This is the skin of a wing flap, 200 a year. It gives the flap its shape and carries the air load to the frame.

The frame has a 32 mm tube in front and an 8 mm tube at the trailing edge, with their axes 196 mm apart. Eight ribs join them, about 268 mm apart, and stay just inside the straight lines between the tubes. The innermost rib is 3 mm thick and carries the control horn, so the skin starts outboard of it. From there 1,873 mm are left to the outer end.

Three hinge bolts leave the front tube straight forward. Their shoulders are 11 mm across. The flap moves through 25 degrees, and the skin must not touch the hinges. With the flap down at 105 km/h the mean pressure is about 0.6 kPa. It stands outdoors in all weathers.

Pressure of 0.6 kPa over ribs 268 mm apart is work for stretched cloth, and anything heavier would add mass behind the hinge line. I take one piece of 0.3 mm cloth, laser-cut to a strip about 440 mm wide, and wrap it round both tubes.

It runs from the front tube over the top, round the trailing edge and back below. There is no seam at the thin edge, where a lap would show and catch the air. Both long edges end on the front tube, which gives each about 19 mm of glue land.

Between them a slit stays open along the tube's front, 25 degrees to either side of straight ahead. That is 13.6 mm wide, so the 11 mm shoulders of the hinge bolts pass without notches. The length is 1,873 mm, from the horn's rib to the outer end.

CAD program (FreeCAD, mm):

```python
"""Flap cover."""

import math
import FreeCAD as App
import Part
from FreeCAD import Vector

BRACKET_T = 3.04
CLOTH = 0.3
SURFACES = {"flap": (386, 2262, 8, (0, 25), (556, 1384, 2210)), "aileron": (2303, 4473, 9, (-20, 15), (2473, 3448, 4303))}  # from, to, ribs, range, hinges
SURFACE_SPAR = ("tube", 32, 1.2)
SURFACE_EDGE = ("tube", 8, 1)
SURFACE_CHORD = 196


def surface_section(out=0):
    """The inside of a flap's or aileron's cloth, round its two tubes, moved outward by out and open at the front."""
    big, small = SURFACE_SPAR[1] / 2, SURFACE_EDGE[1] / 2
    lean = math.asin((big - small) / SURFACE_CHORD)
    touch = math.pi / 2 - lean
    lip = math.atan2(15, -32)

    def point(x, radius, angle):
        return Vector(x + radius * math.cos(angle), 0, radius * math.sin(angle))

    big, small = big + out, small + out
    upper = [point(0, big, a) for a in (lip, (lip + touch) / 2, touch)]
    edge = [point(SURFACE_CHORD, small, a) for a in (touch, 0, -touch)]
    lower = [point(0, big, a) for a in (-touch, -(lip + touch) / 2, -lip)]
    edges = [
        Part.Arc(*upper).toShape(),
        Part.makeLine(upper[2], edge[0]),
        Part.Arc(*edge).toShape(),
        Part.makeLine(edge[2], lower[0]),
        Part.Arc(*lower).toShape(),
    ]
    return edges, upper[0], lower[2]


def wrap(thickness, length):
    """Sheet wrapped round the section."""
    inner, inner_top, inner_bottom = surface_section()
    outer, outer_top, outer_bottom = surface_section(thickness)
    bottom_lip = Part.makeLine(inner_bottom, outer_bottom)
    top_lip = Part.makeLine(outer_top, inner_top)
    profile = Part.Face(Part.Wire(inner + [bottom_lip] + outer[::-1] + [top_lip]))
    return profile.extrude(Vector(0, length, 0)).translated(Vector(0, -length / 2, 0))


def surface_cover(name):
    y0, y1 = SURFACES[name][:2]
    return wrap(CLOTH, y1 - y0 - BRACKET_T)


def make_flap_cover():
    return surface_cover("flap")


result = make_flap_cover()
Part.show(result)
```
